A claw lifts lying shafts of 150 to 200 mm from below. Its hinged tip has to reach under the shaft, carry it, and give way upward if it comes down on a skid. Datum: the hinge axis.

- Hinge pin 16 mm, between two cheeks 32 mm apart; two flanged bushes with 22 mm necks press into the tip.
- A fixed 12 mm pin crosses the gap 36 mm from the hinge, 120 degrees round from the horizontal that points to the shaft. It must stop the tip under load and after 30 degrees of lift.
- The shaft's axis lies 104 to 157 mm out and 25 to 28 mm above the hinge.
- Load: 530 N down at twice the rating. The claw is held shut with only 264 N per tip.
- 40 a year; oily shafts.

The closing force decides the slope of the toe. At 530 N down, 264 N allows a rise of at most 0.5. I slope it 36 mm in 80 mm, or 24 degrees, so the shaft pushes outward with 530 × 0.45 = 239 N.

The toe is 10 mm S235 and reaches 111 mm out, bent with about 40 MPa at most. Shafts above 190 mm rest on its rounded tip, which raises the push to about 284 N; at twice the rating friction must hold the difference.

A curved slot, 13 mm wide at 36 mm radius, runs round the fixed pin and gives both stops without another piece. Under load the pin takes about 580 N × 124 / 36 = 2.0 kN, so at least 11 mm of steel surrounds the slot's end.

The outline and slot are laser-cut in one go. Only the 22 mm bore is reamed, for the press fit of the bushes.

The part in CadQuery (millimetres):

```python
"""Finger."""

import math
import cadquery as cq

FINGER_T = 10
FINGER_BORE = 22
FINGER_SWING, FINGER_STOP_R, FINGER_STOP_ANGLE, FINGER_STOP_D, FINGER_SLOT = 30, 36, 120, 12, 13


def polar(radius, angle):
    return radius * math.cos(math.radians(angle)), radius * math.sin(math.radians(angle))


def outline(*corners):
    """A closed sketch through corners (x, y) or (x, y, radius)."""
    points = [c[:2] for c in corners]
    shape = cq.Sketch().polygon(points + points[:1])
    for x, y, *radius in corners:
        if radius:
            shape = shape.reset().vertices(cq.selectors.NearestToPointSelector((x, y, 0))).fillet(radius[0])
    return shape.reset()


def make_finger():
    """Its toe reaches under the load."""
    slack = math.degrees((FINGER_SLOT - FINGER_STOP_D) / 2 / FINGER_STOP_R)
    first, last = FINGER_STOP_ANGLE - slack, FINGER_STOP_ANGLE - FINGER_SWING + slack
    middle = (first + last) / 2
    outer, inner = FINGER_STOP_R + FINGER_SLOT / 2, FINGER_STOP_R - FINGER_SLOT / 2
    slot = (
        cq.Workplane("XY")
        .moveTo(*polar(outer, first))
        .threePointArc(polar(outer, middle), polar(outer, last))
        .tangentArcPoint(polar(inner, last), relative=False)
        .threePointArc(polar(inner, middle), polar(inner, first))
        .tangentArcPoint(polar(outer, first), relative=False)
        .close()
        .extrude(FINGER_T)
    )
    return (
        cq.Workplane("XY")
        .placeSketch(outline((111, -68, 3), (110, -60, 3), (30, -24, 30), (20, 56, 14), (-34, 50, 14), (-42, -2, 30), (4, -68, 6), (20, -68, 10), (52, -58, 60)))
        .extrude(FINGER_T)
        .cut(slot)
        .faces(">Z")
        .workplane(origin=(0, 0, 0))
        .hole(FINGER_BORE)
    )


result = make_finger()
```
